The sill closes the bottom of a two-leaf gate frame and lies on a level concrete floor, where a 4300 kg transformer is rolled in and out over it on four wheels of 125 mm diameter, 4300 x 9.81 / 4 = 10.5 kN each. The jambs stand 2200 mm apart and reach from 5 mm in front of the wall's outer face to 85 mm behind it; the leaves' lower edges pass 10 mm above the floor, and a keeper for their bolts stands on the sill at mid-width, 15 to 31 mm behind the outer face. In that face, 1095 mm from the gate's middle, is the 100 mm mouth of a lifting socket, centred 65 mm below the floor, which must stay free for the crane; 120 sills a year are needed, for outdoor use.

Concrete supports the sill over almost its whole width, so it needs no bending stiffness of its own. It is plain flat bar, 90 x 5 mm, sawn to 2200 mm, welded between the jambs and painted with the frame.

- An angle with its leg down the outer face would hang over the lifting socket, whose mouth begins only 15 mm below the floor. A flat bar leaves it free.
- The thickness is a step for the wheels on the way out. To climb 5 mm, a 125 mm wheel needs a push of 0.43 times its load, or 4.5 kN; at 10 mm it would be 0.65 times.
- Five millimetres also leave 5 mm under the leaves.
- The 90 mm width equals the jambs' depth, so each end can be welded over the full depth, and the keeper has steel under it.

The part in CadQuery (millimetres):

```python
"""Gate sill. It lies on the floor, and leaves the lifting socket under it free.

X runs from one jamb to the other, with the gate's middle at X = 1100. Y = 0 is the wall's outer face, with +Y inward, and Z = 0 is the floor.
"""

import cadquery as cq

FRAME_T = 5
FRAME_DEPTH = 90
GATE_CLEAR = 2200

result = cq.Workplane("XY", origin=(0, -FRAME_T, 0)).box(
    GATE_CLEAR, FRAME_DEPTH, FRAME_T, centered=False
)
```
